- A square steel beam tube has an open end. This part sits inside that end and gives a removable cover something to screw to.
- Datum: the tube's axis and its end face.
- Tube: 120.65 mm square outside, 107.95 inside, inner corners of about 3.2 mm radius. The size inside varies a little with the stock.
- Cover: 3 mm sheet, lying flat on the tube's end, with M5 screws at ±46, ±46. Each screw reaches 8.4 mm past the cover.
- Nothing may stand proud of the end face.
- It carries only the cover, well below 1 kg.
- The beam is painted and works near sparks and dust.
- Quantity: 80 a year.

The tube's wall is too thin to tap end-on for M5, so the threads need metal inside it. I laser-cut a frame from 6.35 mm S235, thick enough for about eight turns of M5, and weld it in flush with the end.

It is 107.35 mm square, 0.6 less than the tube's nominal inside. Walls only 0.3 mm too thick use that up, and a welded tube has a seam bead inside as well. So the bead is ground away over the first 7 mm of the tube, and the frame is tried in its end before welding; where it still binds, its edges are ground. It is pushed against one wall, which gives the weld a closed joint there; the outline is therefore drawn 0.3 mm off centre. Corners of 4 mm radius clear those of the tube.

The four holes are centred on the tube, not on the frame. They are drilled and tapped after welding, so that the cover lines up with the outside. The middle carries nothing, so an 88 mm opening is cut out, which leaves a rim of 9.4 mm at its narrowest.

The part in CadQuery (millimetres):

```python
"""Cap frame. The tube's axis is z; z = 0 is the frame's inner face, and the tube's end face is at z = 6.35."""

import cadquery as cq

MEDIUM = 6.35
TRACK, TRACK_WALL = 120.65, MEDIUM
CAP_SCREWS = [(x, z) for x in (-46, 46) for z in (-46, 46)]


def make_cap_frame():
    # Welded into the beam's end, against one wall, and dressed flush; it takes the cap's screws
    spare = 0.6
    side = TRACK - 2 * TRACK_WALL - spare
    return (
        cq.Workplane("XY")
        .center(spare / 2, 0)
        .rect(side, side)
        .extrude(MEDIUM)
        .edges("|Z")
        .fillet(4)
        .faces(">Z")
        .workplane(origin=(0, 0, MEDIUM))
        .hole(2 * 44)
        .pushPoints(CAP_SCREWS)
        .hole(5)
    )


result = make_cap_frame()
```
